Two folding blades of a drone propeller are held between a hub and this upper plate. From the rotor's axis, the blades pivot on M6 screws at ±43 mm, which pass through the plate into the hub. Four M4 screws on a 20 mm square go through plate and hub into the motor. The hub's raised block supports the plate out to ±26 mm. Beyond it each blade's round eye, of 14 mm radius, lies underneath.

At 3,700 rpm each blade pulls outward with about 2.5 kN, shared equally by plate and hub. Its lift, 70 N acting about 290 mm beyond the pivot, tries to pry the two apart. Crews work on it in the field. Yearly need: 400.

Prying sets the material. Lift gives 70 N x 0.29 m = 20 N·m at the pivot, and the 28 mm long eye turns that into about 0.7 kN under the plate's tip. With 14 mm of overhang past the M6 screw, the 4 mm plate sees about 160 MPa there, ignoring the relief from the blade's outward pull. That repeats in flight, so I take 7075 rather than a softer grade.

The outward pull is easier: 1.25 kN over 73 mm² at the M4 holes is 17 MPa.

The outline is a slot shape, 114 x 30 mm, milled from flat bar. It covers the eyes to their ends. The M4 heads are countersunk and the upper edge has a 0.3 mm chamfer, which leaves only the M6 heads standing up in the air and no sharp edge to catch a hand. The M4 screws keep the chamfer this small: their countersinks reach 14.6 mm from the plate's centreline, and the flat top ends at 14.7 mm. A 1.5 mm chamfer would end it at 13.5 mm, and about 0.4 mm of each head's rim would stand bare at the edge. The pivot holes are 6.1 mm, a close fit on the screws.

The part in OpenSCAD (millimetres):

```openscad
// Propeller cap.

$fn = 96;

CLEAR_M4 = 4.5;
HUB_HALF = 57;
HUB_W = 30;
HUB_CAP_T = 4;
HUB_CAP_CHAMFER = 0.3;  // stays clear of the M4 countersinks
HUB_SCREWS = [for (x = [-10, 10], y = [-10, 10]) [x, y]];
BLADE_PIVOT = 43;
BLADE_BOLT_HOLE = 6.1;
COUNTERSINK_D = 9.2;  // ISO 10642 M4
BLADE_BOLTS = [for (side = [1, -1]) [side * BLADE_PIVOT, 0]];
eps = 0.01;

// Slot-shaped plate with a chamfer around its top.
module plate() {
    hull()
        for (side = [1, -1])
            translate([side * (HUB_HALF - HUB_W / 2), 0, 0]) {
                cylinder(h = HUB_CAP_T - HUB_CAP_CHAMFER, d = HUB_W);
                cylinder(h = HUB_CAP_T, d = HUB_W - 2 * HUB_CAP_CHAMFER);
            }
}

module hole(d) {
    translate([0, 0, -eps])
        cylinder(h = HUB_CAP_T + 2 * eps, d = d);
}

// 90 degree countersink, open at the top of the cap.
module countersink() {
    r = COUNTERSINK_D / 2;
    translate([0, 0, HUB_CAP_T - r])
        cylinder(h = r + eps, r1 = 0, r2 = r + eps);
}

difference() {
    plate();
    for (p = HUB_SCREWS)
        translate(p) {
            hole(CLEAR_M4);
            countersink();
        }
    for (p = BLADE_BOLTS)
        translate(p)
            hole(BLADE_BOLT_HOLE);
}
```
